Two electric actuators lift the brushes and the squeegee of a floor-cleaning robot, and this pin joins each end of an actuator to a U-shaped bracket. The bracket has two 3 mm cheeks with a 30 mm gap between them and 10.2 mm holes in line, and the actuator's eye between them is 29.5 mm wide with a 10.1 mm bore; the pin carries up to 1,500 N, turns through small angles, and must go in from one side and come out again for service with hand tools. The place is damp, and 800 are needed a year.

With 800 a year and a plain round shape, this is a bar-lathe part. Free-cutting steel turns quickly, and zinc plating deals with the damp.

The bores set the 10 mm shank. The eye spreads its load over 29.5 mm between cheeks whose middles are 33 mm apart, so the bending is 750 x (16.5 - 7.4) = 6.8 Nm. On 98 mm³ that is about 70 MPa.

A head of 14 x 3 mm stops the pin on one side. On the other a standard 8 mm E-clip holds it, so it comes out with a screwdriver. The clip's groove begins 36.8 mm under the head. The bracket measures 36 mm over its cheeks, which leaves 0.8 mm of play. It needs that much: the bracket is folded from sheet and painted, and with 0.3 mm from the folds and 0.2 mm of paint it measures 36.5 mm. With a groove at 36.2 mm the clip would miss it by 0.3 mm; at 36.8 mm the widest bracket still has 0.3 mm of play. The same paint, 0.1 mm on each face, would close the 10.2 mm holes to 10.0 mm and jam the pin, so the holes must be masked when the bracket is painted. Beyond the groove there are 4 mm less the groove's width to back the clip, and the tip is tapered to find the three holes.

The model, in build123d:

```python
"""Clevis pin. With the groove of a DIN 6799 8 clip."""

from build123d import *

SHEET = 3
CLEVIS_GAP = 30
PIN_D = 10


def outline(corners, grow=0):
    """A flat face through corners (x, y) or (x, y, radius), grown all round."""
    with BuildSketch() as face:
        Polygon(*[c[:2] for c in corners], align=None)
        for x, y, r in (c for c in corners if len(c) > 2 and c[2]):
            fillet(face.vertices().sort_by_distance((x, y, 0))[0], r)
        if grow:
            offset(amount=grow, kind=Kind.INTERSECTION)
    shape = face.face()
    return shape if shape.normal_at().Z > 0 else -shape


def turned(profile):
    """A profile of (diameter, z) revolved about z."""
    return Solid.revolve(Plane.XZ * outline([(c[0] / 2, *c[1:]) for c in profile]), 360, Axis.Z)


groove = -CLEVIS_GAP - 2 * SHEET - 0.8  # the bracket's folds and paint take up to 0.5 of this play
with BuildPart() as pin:
    add(turned([(0, 3), (13, 3), (14, 2.5), (14, 0), (PIN_D, 0), (PIN_D, groove), (8, groove), (8, groove - 1.05), (PIN_D, groove - 1.05), (PIN_D, groove - 3.2), (PIN_D - 1.6, groove - 4), (0, groove - 4)]))

result = pin.part
```
